Behind the brushes of a floor-washing robot, a curved squeegee gathers the water for a suction hose. This is its rear wiping edge, which must seal against floor and air; a front one lets the water in.

Heights are from the floor, widths from the centre line:
- Seat: the outside of a metal beam, curved in plan to a radius of 708, from 22 to 74 high and ±335 wide.
- A steel strap presses from outside, from 17 to 60 high and ±332 wide.
- Four M5 screws cross at a height of 40, at ±62.6 and ±287.6, up to 6° off square to the seat.
- The brushes wet ±231, and curves shift that sideways: reach at least ±340, but fit a door of 800.
- It is dragged at up to 1.2 m/s through water, detergent and grit, folded over by 4 to 7 mm.

Owners replace it often, so it must be cheap. 2,000 a year, plus spares.

The edge has to bend over, wipe and spring back through grit, and be cheap to replace. Natural rubber does that well in water and detergent. A flat strip that takes its curve from the seat needs only a steel-rule die, no mould.

The sheet is 4 mm thick. The strip is 60 high, from the floor to the strap's upper edge, and leaves 17 mm free below the strap to fold over. Fitted, it is 696 wide at the seat, ±348, and 700 outside; laid flat it is about 730 long. It overhangs the beam by 13 at each end and passes the door with 100 to spare.

The lower edge is plain, since this blade seals. The four holes are 7 mm for M5 screws. They are punched square to the sheet, while the outer screws cross at 6° and wander 0.4 mm through it; the rest is room for stretching the strip on to its curve.

The model, in CadQuery:

```python
"""Outer blade."""

import math
import cadquery as cq

OUTER_SEAT, INNER_SEAT = (325, 708), (564, 909)  # centre and radius of the beam's two blade seats
BLADE_HALF = 348
BLADE_T = 4
BLADE_HEIGHT = 60
INNER_STRAP_T = 4
BLADE_SCREWS = (-280, -60, 60, 280)
BLADE_SCREW_Z = 40


def rod(point, way, diameter, length):
    """A round pin from point along way."""
    return cq.Solid.makeCylinder(diameter / 2, length, point, way)


def band(seat, thickness, half):
    """A curved strip in plan that lies on a seat (centre, radius) and ends square at y = +-half."""
    centre, radius = seat
    turn = math.asin(half / radius)
    at = lambda r, a: (centre - r * math.cos(a), r * math.sin(a))
    near, far = radius, radius + thickness
    return (
        cq.Workplane("XY")
        .moveTo(*at(near, -turn))
        .threePointArc(at(near, 0), at(near, turn))
        .lineTo(*at(far, turn))
        .threePointArc(at(far, 0), at(far, -turn))
        .close()
    )


def blade_screw(y):
    """Where a blade screw's head bears on the inner strap, and the way out."""
    centre, radius = INNER_SEAT
    way = cq.Vector(math.sqrt(radius ** 2 - y ** 2), -y, 0).normalized()
    return cq.Vector(centre, 0, BLADE_SCREW_Z) - way * (radius - BLADE_T - INNER_STRAP_T), way


blade = band(OUTER_SEAT, BLADE_T, BLADE_HALF).extrude(BLADE_HEIGHT)

centre, radius = cq.Vector(OUTER_SEAT[0], 0, BLADE_SCREW_Z), OUTER_SEAT[1] + BLADE_T / 2
for head, way in map(blade_screw, BLADE_SCREWS):  # punched square to the blade, where the screws cross it
    along = (head - centre).dot(way)
    spot = head - way * (along + math.sqrt(along ** 2 + radius ** 2 - (head - centre).Length ** 2))
    blade = blade.cut(cq.Workplane(obj=rod(centre + (spot - centre) * 0.99, spot - centre, 7, 15)))

result = blade
```
